Sliding coupling pin for a robot that tows carts. It lies flush with the deck and rises 50 mm into the cart. Depths are below the deck's surface, with the pin down.

- Cart plate: 10 mm thick, 10 mm above the deck, hole 42 mm, up to 10 mm aside.
- Guide: two 40 mm bushes at depths of 4 to 34 and 46 to 76 mm.
- Actuator: its rod carries a 27.5 mm collar, with a 6 mm cross pin 35 mm long at depth 128. On the collar, at depth 120, stands a spring 27 mm across, 100 mm long as fitted. It must lift the pin; the cross pin must pull it down.
- With the rod up, the pin must yield 50 mm against the spring.
- A fixed sensor at depth 92 must be uncovered by the pin's tail in the last 4 mm of its rise.
- Side load at the plate: 3 kN.
- 600 a year.

The sensor sets the length: the tail must end 4 mm above depth 92 when the pin is up 50 mm, so the pin is 138 mm long.

A nose 28 mm long narrows to 20 mm at the tip, about 20° a side, and enters the 42 mm hole up to 11 mm aside. Raised, the full diameter reaches 22 mm above the deck, past the plate's top at 20 mm, so the pull bears on the cylinder and can't press the pin down.

A 28 mm bore, 118 mm deep, houses collar and spring. A slot through both walls, 6.4 mm wide and 56 mm long, lets the 6 mm cross pin travel 50 mm.

At the upper bush 3 kN acts 34 mm away, 102 N m, and the 6 mm wall sees about 22 MPa. With the pin up, the slot's end lies in that bush, at depth 25. There 87 N m on the slotted wall gives about 24 MPa, and even three times that at the slot's end, some 70 MPa, is far below the 300 MPa at which C45 yields. Wear matters more than strength, so the pin is turned from C45, induction hardened above the slot and ground to 39.95 mm.

The model, in OpenSCAD:

```openscad
/* Tow pin. The actuator lifts it through a spring and draws it down by the cross pin in its slot. Under a cart it waits, pressed up.
Its 20 degree nose finds a hole up to 10 aside: the two pins push the cart over with 310 N or more, and a laden cart rolls at 235 N.
z = 0 is the pin's tail and z points up, so a depth in the brief lies at z = 138 less that depth. RIM_TOP and ACTUATOR_Z are heights above the floor. */

$fn = 96;

RIM_TOP = 496;
DECK_T = 6;
MAT_T = 3;
DECK_TOP = RIM_TOP + DECK_T;
TOW_D = 40;
TOW_PLAY = 0.05;
TOW_STROKE = 50;
TOW_L = 138;
TOW_SOCKET = [28, 118];
TOW_FLOOR_R = 1;
TOW_NOSE = [20, 28];
TOW_GIVE = TOW_STROKE;  // a raised pin can be pressed flush; the cart's coupling plate, 10 thick, rides 10 over the deck
CROSS_PIN_D = 6;
TOW_SLOT_W = 6.4;
ACTUATOR_Z = 222;
ACTUATOR_RET = 155;

// The half section of a round piece, from [diameter, z] corners.
module half_section(points) {
    polygon([for (p = points) [p[0] / 2, p[1]]]);
}

TOW_PIN_D = TOW_D - TOW_PLAY;
TOW_Z = DECK_TOP + MAT_T - TOW_L;
CROSS_PIN_Z = ACTUATOR_Z + ACTUATOR_RET;
TOW_SLOT_FROM = CROSS_PIN_Z - TOW_Z + (TOW_SLOT_W - CROSS_PIN_D) / 2;
TOW_SLOT_TO = TOW_SLOT_FROM + TOW_GIVE - (TOW_SLOT_W - CROSS_PIN_D);
TOW_OUTSIDE = [[TOW_PIN_D - 2, 0], [TOW_PIN_D, 1], [TOW_PIN_D, TOW_L - TOW_NOSE[1]], [TOW_NOSE[0], TOW_L]];
// the fillet round the socket's floor
TOW_FLOOR = [for (i = [0 : 24]) let (a = 90 - i * 90 / 24)
    [TOW_SOCKET[0] - 2 * TOW_FLOOR_R * (1 - cos(a)), TOW_SOCKET[1] - TOW_FLOOR_R * (1 - sin(a))]];
TOW_INSIDE = concat([[0, TOW_L], [0, TOW_SOCKET[1]]], TOW_FLOOR, [[TOW_SOCKET[0], 1], [TOW_SOCKET[0] + 2, 0]]);

module slot() {
    hull()
        for (z = [TOW_SLOT_FROM, TOW_SLOT_TO])
            translate([0, 0, z])
                rotate([0, 90, 0])
                    cylinder(d = TOW_SLOT_W, h = 2 * TOW_D, center = true);
}

difference() {
    rotate_extrude()
        half_section(concat(TOW_OUTSIDE, TOW_INSIDE));
    slot();
}
```
